- Closes the drive end of a permanent-magnet rotor and holds the ends of the rods that tie its poles together.
- Shaft seat: steel C45, 27.03 mm, 3 mm long including a 0.5 mm tapered lead-in at the rotor sheets, against a 32 mm collar.
- Eight stainless 304 rods of 5.03 mm, 45° apart at radius 30 from the axis. They end flush, 3 mm beyond the rotor sheets.
- Magnets lie directly behind it, from radius 15 to 38, and must neither creep out nor lose flux through this part.
- A fixed sleeve round it has a bore of 75.9 mm.
- At 3,000 rpm each rod pulls outward with about 500 N. The rotor runs near 100 °C.
- Neither the shaft nor the rods may work loose in it; 40,000 a year.

The disc lies close over the ends of the magnets, and ordinary steel would short them. Stainless 304 is practically non-magnetic and strong enough. A flat disc in this number is stamped, and bore and rod holes are then bored and reamed, because punched holes are too rough for press fits.

It is 3 mm thick, the full length of its seat. The bore is 27 mm and the rod holes 5 mm, so shaft and rods are each 0.03 mm tight when cold. From 20 to 100 °C the stainless bore outgrows the steel shaft by 27 × 80 × 5.5 × 10⁻⁶ = 0.012 mm, which leaves 0.018 mm. An H7 bore may be 0.021 mm over size and could then come loose, so the bore must be held to 27 mm +0.01/0. The rods are of the same stainless as the disc and keep their fit.

The outside is 74 mm, which covers the magnets to radius 37 and leaves just over 0.9 mm to the sleeve. Outside each rod hole 4.5 mm of metal remains, and a rod's pull shears it with 500 / (2 × 4.5 × 3) = 19 MPa.

Every hole has a 0.3 mm lead-in on both faces. The disc is alike on both sides and can't be fitted the wrong way round.

CAD program (build123d, mm):

```python
"""Rotor disc."""

from math import cos, radians, sin
from build123d import *

POLES = 8
ROD_D = 5
ROD_R = 30
DISC_D, DISC_T, DISC_LEAD = 74, 3, 0.3
FRONT_DISC_BORE = 27
UP = (Align.CENTER, Align.CENTER, Align.MIN)


def polar(r, angle):
    return r * cos(radians(angle)), r * sin(radians(angle))


def ring_of(r, count, first=0):
    return [polar(r, first + 360 * k / count) for k in range(count)]


RODS = ring_of(ROD_R, POLES)
bore = FRONT_DISC_BORE

with BuildPart() as disc:
    Cylinder(DISC_D / 2, DISC_T, align=UP)
    Hole(bore / 2)
    with Locations(*RODS):
        Hole(ROD_D / 2)
    chamfer([edge for edge in disc.edges().filter_by(GeomType.CIRCLE) if edge.radius < DISC_D / 2 - 1], DISC_LEAD)

result = disc.part
```
